Inside a welding robot's elbow, a small motor drives a hollow shaft by toothed belt. Your part carries that motor.

Datum is the shaft's axis, seen from behind, looking along the forearm.

- Motor axis: 22 mm right, 47.2 mm up. The belt needs 52.07 mm between axes and has no tensioner.
- Motor, fitted from behind: 60 mm square flange, Ø50 pilot 3 mm high, four M4 screws on Ø70, 0.95 kg.
- Housing: two level ledges 14 mm up, with upright M5 threads 57.5 mm right and 38 mm left.
- The motor's pulley starts 5.7 mm ahead of the threads' line.
- Room: walls 64 mm right and 53 mm left, lid 84 mm up. The mount goes in from above, through an opening that ends 45 mm left.

The belt pulls up to 100 N and the arm shakes the motor at 5 g. Screws can be reached only from above. 1,500 a year, in a dry, closed box.

The motor needs an upright plate, and the housing offers two level ledges. I mill both from one block of 6061-T6: a 60 mm wide plate, 10 mm thick, with an ear at each side. The box is dry, so it stays bare.

Centred on the threads' line, the plate's front face lies 5 mm ahead and clears the pulley by 0.7 mm. The Ø50 pilot bore leaves 5 mm of metal at sides and top and 7 mm below. The M4 threads run through the full 10 mm.

The underside stands 1.2 mm above the ledges. Peelable shims fill that gap, and peeling them sets the distance between axes and so the belt's tension.

The ears are 16 mm high, and M5 screws go down through them from above. On the right the wall is close, so that ear is only 10.5 mm wide, just enough for the screw's head.

The model, in build123d:

```python
"""J4 motor mount.

X points forward along the forearm, Y left and Z up. The shaft's axis lies at Y 0, Z 135, and the line of the housing's threads at X 111.
"""

import math
from typing import NamedTuple
from build123d import *

LEAD_IN = 0.5
PITCH = {3: 0.5, 4: 0.7, 5: 0.8, 6: 1, 8: 1.25, 10: 1.5, 12: 1.75, 16: 2}
CLEARANCE = {3: 3.4, 4: 4.5, 5: 5.5, 6: 6.6, 8: 9, 10: 11, 12: 13.5, 16: 18}


class Servo(NamedTuple):
    """An AC servo with brake and absolute encoder. Lengths count back from its mounting face."""

    watts: int
    rated: float
    peak: float
    frame: float
    pilot: float
    bolt_circle: float
    screw: int
    flange: float
    stator: float
    brake: float
    encoder: float
    cap: float
    shaft: float
    shaft_length: float
    grams: int


SERVO_150 = Servo(150, 0.48, 1.43, 60, 50, 70, 4, 6, 40, 58, 78, 44, 8, 22, 950)
J4_MOTOR_AT, J4_MOTOR_X, J4_MOUNT, J4_LEDGE = (-22, 182.2), 106, 10, 149
J4_SHIM = 1.2
J4_MOUNT_SCREWS = [(J4_MOTOR_X + J4_MOUNT / 2, y) for y in (-57.5, 38)]


def spot(side, level, a=0, b=0):
    """The point at level along an axis; a and b are the other two coordinates in X, Y, Z order."""
    return Vector(*{"X": (level, a, b), "Y": (a, level, b), "Z": (a, b, level)}[side[-1]])


def sign(side):
    return -1 if side[0] == "-" else 1


def facing(side, level, a=0, b=0):
    """The plane through that point which looks toward side."""
    return Plane(spot(side, level, a, b), x_dir=(0, 1, 0) if side[-1] == "X" else (1, 0, 0), z_dir=spot(side, sign(side)))


def ring(d, count, start=0, at=(0, 0)):
    turns = [math.radians(start + 360 * k / count) for k in range(count)]
    return [(at[0] + d / 2 * math.cos(t), at[1] + d / 2 * math.sin(t)) for t in turns]


def spans(corners):
    """A closed outline through corners (a, b, radius) as lines (start, end) and arcs (start, middle, end, centre)."""
    points, bends = [complex(c[0], c[1]) for c in corners], []
    for k, p in enumerate(points):
        r = corners[k][2] if len(corners[k]) > 2 else 0
        back, on = ((q - p) / abs(q - p) for q in (points[k - 1], points[(k + 1) % len(points)]))
        if not r:
            bends.append((p,))
            continue
        half, inward = math.acos((back * on.conjugate()).real) / 2, (back + on) / abs(back + on)
        centre = p + inward * r / math.sin(half)
        bends.append((p + back * r / math.tan(half), centre - inward * r, p + on * r / math.tan(half), centre))
    out = []
    for bend, following in zip(bends, bends[1:] + bends[:1]):
        end = bend[2] if len(bend) > 1 else bend[0]
        out += [bend] * (len(bend) > 1) + [(end, following[0])] * (abs(following[0] - end) > 1e-6)
    return out


def outline(axis, level, corners):
    place = lambda p: spot(axis, level, p.real, p.imag)
    edges = [Edge.make_line(*map(place, s)) if len(s) == 2 else Edge.make_three_point_arc(*map(place, s[:3])) for s in spans(corners)]
    return Face(Wire(edges))


def rod(axis, d, start, end, at=(0, 0), d_end=None):
    plane = facing("+-"[end < start] + axis[-1], start, *at)
    return Solid.make_cone(d / 2, d_end / 2, abs(end - start), plane) if d_end else Solid.make_cylinder(d / 2, abs(end - start), plane)


class LeadIn(NamedTuple):
    """The chamfer at the mouth of a fit."""

    name: str
    side: str
    at: tuple
    d: float
    mouth: float

    def solids(self):
        up = sign(self.side)
        return [rod(self.side, self.d - 0.2, self.mouth - up * (LEAD_IN + 0.1), self.mouth + up * 0.1, self.at, self.d + 2 * LEAD_IN + 0.2)]


class Seat(NamedTuple):
    """A round recess or bore. cored: the hole that is there before; island: a spigot that stays; mouth: the level of a fit's lead-in; fine: bored like a fit, without one."""

    name: str
    side: str
    at: tuple
    d: float
    top: float
    floor: float
    cored: float = 0
    mouth: float | None = None
    island: float = 0
    fine: bool = False

    @property
    def lead_in(self):
        return LeadIn(self.name, self.side, self.at, self.d, self.mouth)

    def solids(self):
        room = rod(self.side, self.d, self.floor, self.top, self.at)
        if self.island:
            return [room - rod(self.side, self.island, self.floor, self.top, self.at)]
        return [room] if self.mouth is None else [room, *self.lead_in.solids()]


class Holes(NamedTuple):
    """kind: drill, ream, flat (a counterbore), tap (blind, floor is the thread's end) or tap through."""

    name: str
    side: str
    spots: list
    d: float
    top: float
    floor: float
    kind: str = "drill"
    fine: float = 0

    @property
    def pitch(self):
        return self.fine or PITCH[self.d]

    @property
    def tap_drill(self):
        return round((self.d - self.pitch) * 10 + 0.01) / 10

    @property
    def drilled(self):
        return self.floor - sign(self.side) * 2 * self.pitch

    def solids(self):
        holes = [rod(self.side, self.d, self.floor, self.top, at) for at in self.spots]
        return holes + [rod(self.side, self.tap_drill, self.drilled, self.floor, at) for at in self.spots if self.kind == "tap"]


class Outline(NamedTuple):
    """The outside of a piece that is milled from a block."""

    name: str
    side: str
    corners: list
    top: float
    floor: float
    cutter: float

    def sketch(self):
        return outline(self.side, self.floor, self.corners)


def machine(features):
    """Takes the features out of the part that is being built."""
    for feature in features:
        for kind in range(0, len(solids := feature.solids()), step := len(feature.spots) if isinstance(feature, Holes) else 1):
            add(solids[kind : kind + step], mode=Mode.SUBTRACT)


def servo_holes(servo, at=(0, 0)):
    return ring(servo.bolt_circle, 4, 45, at)


J4_MOTOR_SPOTS = servo_holes(SERVO_150, J4_MOTOR_AT)
MOUNT_UNDER, MOUNT_EAR, MOUNT_TOP = J4_LEDGE + J4_SHIM, J4_LEDGE + J4_SHIM + 16, J4_MOTOR_AT[1] + SERVO_150.frame / 2
MOUNT_SHAPE = Outline("outside", "-X", [(-62.5, MOUNT_UNDER), (43, MOUNT_UNDER), (43, MOUNT_EAR), (8, MOUNT_EAR, 5), (8, MOUNT_TOP, 5), (-52, MOUNT_TOP, 5), (-52, MOUNT_EAR, 3.2), (-62.5, MOUNT_EAR)], J4_MOTOR_X, J4_MOTOR_X + J4_MOUNT, 6)
MOUNT_CUTS = [
    Seat("pilot of the motor", "-X", J4_MOTOR_AT, SERVO_150.pilot, J4_MOTOR_X, J4_MOTOR_X + J4_MOUNT + 0.5, mouth=J4_MOTOR_X),
    Holes("motor threads", "+X", J4_MOTOR_SPOTS, 4, J4_MOTOR_X + J4_MOUNT, J4_MOTOR_X - 0.5, "tap through"),
    Holes("seats of the screws", "+Z", J4_MOUNT_SCREWS, 10.5, MOUNT_EAR + 4, MOUNT_EAR - 0.5, "flat"),
    Holes("screw holes", "+Z", J4_MOUNT_SCREWS, CLEARANCE[5], MOUNT_EAR, MOUNT_UNDER - 1),
]
shape = MOUNT_SHAPE
features = MOUNT_CUTS

with BuildPart() as piece:
    extrude(shape.sketch(), abs(shape.top - shape.floor), dir=spot(shape.side, sign(shape.side)))
    machine(features)

result = piece.part
```
